Design the cup half of a trumpet mouthpiece: the piece that meets the player's lips. A separate shank carries it.

- Datum: the shank's shoulder, 11.1 mm across. From it a spigot 8.5 mm across stands up 4 mm, with a 6.5 mm bore at its end. The two are joined for good and must not leak.
- The air passage narrows from that bore to a throat of 3.6 to 3.8 mm, then opens into the cup.
- Players expect a cup 16 to 17 mm across inside the rim.
- The rim lies no more than 40 mm over the datum.
- Lips press on it with up to 100 N for hours, so no edge may be felt, and the surface must be kind to skin and stand saliva.
- The shop has no long taper reamer.
- 400 a year.

Lips and air both need true, smooth surfaces, so the cup is turned from free-cutting brass and silver plated. It is 36 mm tall.

The rim is 27 mm across outside and 16.5 mm inside. Its outer edge is rounded at 3 mm and its inner edge at 1.5 mm, which leaves no corner to feel across its 5.25 mm of width. The cup is 11.5 mm deep and runs down to a 4.2 mm foot made by the drill. The throat below is 3.7 mm and nearly 5 mm long.

From the throat the passage widens to 6.5 mm over 15 mm and meets the shank's bore at the spigot's end without a step. So short a taper can be honed, with no long reamer.

The socket is 8.6 mm across and 4 mm deep, which gives the braze 0.05 mm a side. The outside starts at the shank's own 11.1 mm, so the joint lies flush with over 1 mm of wall round it.

CAD program (CadQuery, mm):

```python
"""Cup half of a trumpet mouthpiece. z runs up toward the rim from the shank's tip, so the datum, the shank's shoulder, is at z = 51."""

from math import radians, tan
import cadquery as cq

SOLDER_GAP = 0.05
POINT = 1 / tan(radians(59))  # a drill point's height per mm of radius
MOUTHPIECE_L, RIM_D = 87, 27
CUP_D, CUP_DEPTH, CUP_FOOT, THROAT_D, THROAT_Z = 16.5, 11.5, 4.2, 3.7, 70
BACKBORE_KNEE = 6.5  # two smooth tapers, which meet at the spigot's end
SHANK_L, SPIGOT_D, SPIGOT_Z = 51, 8.5, 55  # cup and shank are honed apart and brazed, for want of a taper reamer


def section(*corners):
    """Half section of a round piece, from corners (radius, z) or (radius, z, fillet)."""
    points = [c[:2] for c in corners]
    half = cq.Sketch().polygon(points + points[:1])
    for c in corners:
        if len(c) > 2:
            half = half.reset().vertices(cq.selectors.NearestToPointSelector((c[0], c[1], 0))).fillet(c[2])
    return half.reset()


rim, cup, end = RIM_D / 2, CUP_D / 2, MOUTHPIECE_L
spigot = SPIGOT_D / 2 + SOLDER_GAP
neck = 5.4 + (5.6 - 5.4) * (SHANK_L - 44.5) / (53 - 44.5)  # the outside tapers from z 44.5 to 53
drill_z = end - CUP_DEPTH - 0.5  # where the drill's point begins

profile = section(
    (spigot, SHANK_L), (neck, SHANK_L), (5.6, 53, 3), (7, 56, 1.5), (7.3, 59, 3), (9.4, 65, 6),
    (9.8, 69, 1), (11, 71, 1.2), (10, 74, 3), (10.6, 78, 4), (rim, 82, 1.5), (rim, end, 3), (cup, end, 1.5), (cup - 0.6, end - 8, 5),
    (CUP_FOOT / 2, end - CUP_DEPTH), (CUP_FOOT / 2, drill_z), (THROAT_D / 2, drill_z - POINT * (CUP_FOOT - THROAT_D) / 2),
    (THROAT_D / 2, THROAT_Z), (BACKBORE_KNEE / 2, SPIGOT_Z), (spigot, SPIGOT_Z),
)

result = cq.Workplane("XZ").placeSketch(profile).revolve(360, (0, 0, 0), (0, 1, 0))
```
